This lid closes the cable box at the back of a robot's elbow. Datum: the forearm's axis, in the plane of the box's rim; y left, z up.

The rim is about 4.7 mm wide. Its outer edge is a belt round four circles: radius 38 at y ±52, z -30; radius 37 at y 0, z 35 and at y 40, z -137. Between the last and the right-hand one it is drawn in round a 16 mm radius at y -14, z -84. M4 threads, 10 mm deep, stand in posts at y 0, z 64; y ±79, z -43; and y 40, z -165.

Cable loops bulge about 3 mm past the rim. The joint gets liquid sealant and must keep out splash (IP54). People and hoses brush past the outside. Make it for 1,500 robots a year.

Sealant needs a flat, stiff rim, so the lid is a shallow sand casting in aluminium with its rim faced, and not a sheet that bows between four screws. Its outline repeats the box's edge, and its 4.8 mm wall lands on the rim.

It is 13 mm deep. The back is 5 mm thick, which leaves 8 mm inside for the cable loops. The sides slope by 3°, which also lets the pattern out of the sand, and the outer edge is rounded by 6 mm for whoever brushes past.

At each screw a post, 8 mm in radius at the back, runs down to the joint, so tightening presses metal on metal and doesn't bend the back. The heads sit in 8 mm holes 5 mm deep, 1 mm below the surface.

The model, in build123d:

```python
"""Box lid. x points forward, y left, z up; the rim's plane lies at x = -188 and the forearm's axis at z = 135, so each z here is 135 more than in the brief."""

import math
from functools import cache
from build123d import *

def polar(r, angle, about=(0, 0)):
    return about[0] + r * math.cos(math.radians(angle)), about[1] + r * math.sin(math.radians(angle))


def heading(a, b):
    return math.degrees(math.atan2(b[1] - a[1], b[0] - a[0]))


def centres(stage):
    return stage[0] * (stage[1] + stage[2]) / 2


ELBOW_RISE = 135
TUBE_AXIS, CENTRE = (0, ELBOW_RISE), (0, 0)
DRAFT = 1.5
CLEAR = {3: 3.4, 4: 4.5, 5: 5.5, 6: 6.6, 8: 9, 10: 11, 12: 13.5}
TILT_FIRST = (1, 12, 108, 0.4)
MOTOR_4 = (0, ELBOW_RISE + 35)
MOTOR_5, MOTOR_6 = (polar(centres(TILT_FIRST), a, TUBE_AXIS) for a in (-30, 210))
BOX_BACK = -188
LID_BACK = -201
BOX_LEG = (40, -2)
LID_SCREWS = [(0, 199), (-79, 92), (79, 92), (40, -30)]


def point(axis, spot, level):
    u, v = spot
    return Vector({"X": (level, u, v), "Y": (u, level, v), "Z": (u, v, level)}[axis])


def facing(axis, spot, level, way=1):
    return Plane(point(axis, spot, level), x_dir=point(axis, (1, 0), 0), z_dir=point(axis, CENTRE, way))


def belt(circles):
    """The face inside a belt laid anticlockwise round circles (u, v, radius); one of negative radius presses it in."""
    ways = [heading(p, q) - math.degrees(math.acos((p[2] - q[2]) / math.dist(p[:2], q[:2]))) for p, q in zip(circles, circles[1:] + circles[:1])]
    edges = []
    for p, q, on, off in zip(circles, circles[1:] + circles[:1], ways[-1:] + ways, ways):
        wrap = (off - on) % 360 - 360 * (p[2] < 0)
        edges.append(Edge.make_three_point_arc(*(polar(p[2], on + wrap * k / 2, p) for k in range(3))))
        edges.append(Edge.make_line(polar(p[2], off, p), polar(q[2], off, q)))
    return Face(Wire(edges))


def pad(axis, circles, a, b, draft=DRAFT, edge=0, mode=Mode.ADD):
    """A drafted extrusion of a belt's outline, with its far edge rounded."""
    plane = facing(axis, CENTRE, a, b - a)
    if plane.y_dir.dot(point(axis, (0, 1), 0)) < 0:
        circles = [(u, -v, r) for u, v, r in reversed(circles)]
    outline = belt(circles) if len(circles) > 1 else Face(Wire.make_circle(circles[0][2], Plane(circles[0][:2] + (0,))))
    solid = Solid.extrude_taper(outline, (0, 0, abs(b - a)), draft) if draft else Solid.extrude(outline, (0, 0, abs(b - a)))
    if edge:
        solid = solid.fillet(edge, solid.faces().sort_by(Axis.Z)[-1].edges())
    add(plane * solid, mode=mode)


def boss(axis, spots, d, a, b, mode=Mode.ADD):
    add([Solid.make_cylinder(d / 2, abs(b - a), facing(axis, spot, a, b - a)) for spot in spots], mode=mode)


def bore(axis, spots, d, a, b, lead=0):
    """A hole, with a lead-in chamfer at its mouth if it is a seat."""
    boss(axis, spots, d, a, b, Mode.SUBTRACT)
    if lead:
        add([Solid.make_cone(d / 2 + lead, d / 2, lead, facing(axis, spot, a, b - a)) for spot in spots], mode=Mode.SUBTRACT)


def box_outline(inset=0):
    return [(u, v, r - inset) for u, v, r in [(*BOX_LEG, 37), (*MOTOR_5, 38), (*MOTOR_4, 37), (*MOTOR_6, 38), (-14, 51, -16)]]


@cache
def box_lid_body():
    with BuildPart() as body:
        pad("X", box_outline(), BOX_BACK, LID_BACK, 3, 6)
    return body.part


@cache
def box_lid_room():
    with BuildPart() as room:
        pad("X", box_outline(4.5), BOX_BACK + 6, LID_BACK + 5, 3, 3)
        for at in LID_SCREWS:
            pad("X", [(*at, 8)], LID_BACK, BOX_BACK + 8, 3, mode=Mode.SUBTRACT)
    return room.part


@cache
def make_box_lid():
    with BuildPart() as lid:
        add(box_lid_body())
        add(box_lid_room(), mode=Mode.SUBTRACT)
        bore("X", LID_SCREWS, CLEAR[4], BOX_BACK, LID_BACK)
        bore("X", LID_SCREWS, 8, LID_BACK, BOX_BACK - 8)
    return lid.part


result = make_box_lid()
```
